- Swings one finger of a robot's gripper; a pair of these plates straddles each finger. 200 a year.
- Datum: the fixed pivot; y along the tool, x outward, in mm.
- Finger pin: 55 from the pivot, to match a parallel link. It swings from 3° inward of y to 54.2° outward.
- A yoke drives the link: it slides 17.2 along y for the full swing, centred level with the pivot. Its cross slot reaches 18.5 inboard of the pivot.
- All pins are 5 mm steel dowels. They turn in the neighbours and must be fast in this link.
- Space: 6.3 between the finger's side and the gripper's shell.
- Load: up to 275 N from the yoke on each plate.

The yoke's stroke fixes the crank. A swing of 57.2° over 17.2 mm, equal above and below level, needs 17.2 / (2 sin 28.6°) = 18 mm. That stays within the slot. Seen from the pivot, the crank stands 115.6° from the finger arm.

A flat plate can hold all three pins, so the link is laser cut from 6061-T6, then tumbled and anodised. At 6 mm thick it leaves 0.15 mm on each side.

Bending is worst at the pivot: 275 N × 18 mm = 5 N m. Across the 11 mm eye, less its 5 mm hole, that is 45 MPa, far below what the alloy takes.

A laser's edge is too rough and tapered for a press fit. The holes are drilled and reamed to 4.98 mm, which grips the dowels without clips. A 3 mm fillet eases the inner corner between arm and crank.

The model, in CadQuery:

```python
"""Outer link. Pivot at the origin, finger pin on +y, crank toward the yoke."""

from math import acos, asin, atan2, cos, degrees, hypot, radians, sin
import cadquery as cq

DOWEL_GRIP = 0.02
LINK = 55
CRANK = 18
PIN = 5
STROKE, SHUT_ANGLE = 95, -3
OPEN_ANGLE = degrees(asin(STROKE / 2 / LINK + sin(radians(SHUT_ANGLE))))
SWING = (OPEN_ANGLE - SHUT_ANGLE) / 2
LINK_T = 6
LINK_R = 5.5


def polar(r, angle):
    return r * cos(radians(angle)), r * sin(radians(angle))


def belt(*wheels):
    """The outline of a band that runs anticlockwise round wheels (u, v, r); a negative r presses on it from outside."""
    runs = []
    for (u0, v0, r0), (u1, v1, r1) in zip(wheels, wheels[1:] + wheels[:1]):
        out = degrees(atan2(v1 - v0, u1 - u0) - acos((r0 - r1) / hypot(u1 - u0, v1 - v0)))
        (du0, dv0), (du1, dv1) = polar(r0, out), polar(r1, out)
        runs.append(((u0 + du0, v0 + dv0), (u1 + du1, v1 + dv1)))
    outline = cq.Workplane("XY").moveTo(*runs[0][0])
    for (_, b), (c, _) in zip(runs, runs[1:] + runs[:1]):
        outline = outline.lineTo(*b).tangentArcPoint(c, relative=False)
    return outline.close()


crank = polar(CRANK, 180 + OPEN_ANGLE - SWING)
link = (
    belt((0, 0, LINK_R), (8, 30, 4), (0, LINK, LINK_R))
    .extrude(LINK_T)
    .union(belt((0, 0, LINK_R), (*crank, LINK_R - 0.5)).extrude(LINK_T))
    .edges("|Z")
    .edges(cq.selectors.NearestToPointSelector((-LINK_R, 3, LINK_T / 2)))
    .fillet(3)
    .faces(">Z")
    .workplane(origin=(0, 0, 0))
    .pushPoints([(0, 0), (0, LINK), crank])
    .hole(PIN - DOWEL_GRIP)
)

result = link
```
